- Keeps the heat of a plasma source's base, held at 120 °C by 1,600 W of heaters, out of the vacuum chamber it stands on. Everything is centred on the source's axis.
- Above: the base's flange, 466 mm across. A 382 mm spigot inside it is cut to suit this part and hangs 0.5 mm above the chamber.
- Below: the chamber's flat top. The vacuum seal lies inside a diameter of 379 mm.
- Eight M8 bolts pass through on a 446 mm circle, the first at 22.5°.
- A sheet-metal shroud surrounds it with a 472 mm opening.
- Load: air presses the source down over the 372 mm seal. The thickness must hold, since it sets the seal's squeeze, 0.83 mm.
- Ordinary air around it; the chamber may be as cold as 20 °C.
- Quantity: 30 a year.

The part has to carry the source and yet conduct badly. The load is modest: π/4 × 372² × 0.101 = 11 kN on 54,800 mm² is 0.2 MPa. A glass-polyester laminate bears that at 120 °C, and because the ring lies wholly outside the seal, its outgassing does not matter.

Taking 0.3 W/(m K) for GPO-3, 5 mm passes 0.3 × 0.0548 / 0.005 = 3.3 W/K. With the chamber at 20 °C that is 330 W, a fifth of the heaters' power. Half the thickness would double it. The bolts add their own share.

The ring covers the flange's full 466 mm. Its 383 mm bore leaves 0.5 mm round the spigot, so the spigot also centres it. Eight 9 mm holes clear the bolts.

It is routed from ground sheet, taped down. No mould is needed, but the sheet's own faces will not do: as pressed, its thickness can be 0.3 mm or more out, over a third of the seal's squeeze and over half of the spigot's gap. Sheet sold as 5 mm may already be too thin to grind, so 6 mm sheet is ground to 5 ± 0.1 mm before it is routed, which keeps the squeeze between 0.73 and 0.93 mm.

The model, in build123d:

```python
"""Thermal break."""

from math import cos, radians, sin
from build123d import *

UP = (0, 0, 1)
RIGHT = (1, 0, 0)
BACK = (0, 1, 0)
CLEAR = {3: 3.4, 4: 4.5, 5: 5.5, 6: 6.6, 8: 9, 10: 11, 16: 16.5, 20: 20.5, 22: 22.5}
SPACER_FLANGE_D = 466
SPACER_CIRCLE = 446
SPACER_SPIGOT_D = 382
BREAK_T = 5
CUT = Mode.SUBTRACT
ABOVE, BELOW = (Align.CENTER, Align.CENTER, Align.MIN), (Align.CENTER, Align.CENTER, Align.MAX)


def seat(point, way=UP, across=None):
    """A place whose z points along way."""
    way = Vector(way).normalized()
    across = Vector(across or (BACK if abs(way.X) > 0.9 else RIGHT))
    return Location(Plane(origin=point, x_dir=across - way * across.dot(way), z_dir=way))


def seats(points, way=UP, frame=Pos()):
    return [frame * seat(point, way) for point in points]


def polar(r, angle, z=0):
    return (r * cos(radians(angle)), r * sin(radians(angle)), z)


def circle(d, n, z=0, start=0):
    return [polar(d / 2, start + 360 * k / n, z) for k in range(n)]


def boss(d, z0, z1, frame=Pos(), mode=Mode.ADD):
    with Locations(frame * Pos(0, 0, z0)):
        Cylinder(d / 2, z1 - z0, align=ABOVE, mode=mode)


def drill(places, d, depth):
    """Holes that go in against each place's z; a tapped hole has its thread's major diameter."""
    with Locations(*places):
        Cylinder(d / 2, depth, align=BELOW, mode=CUT)


with BuildPart() as p:
    boss(SPACER_FLANGE_D, 0, BREAK_T)
    Hole(SPACER_SPIGOT_D / 2 + 0.5)
    drill(seats(circle(SPACER_CIRCLE, 8, BREAK_T, 22.5)), CLEAR[8], BREAK_T)

result = p.part
```
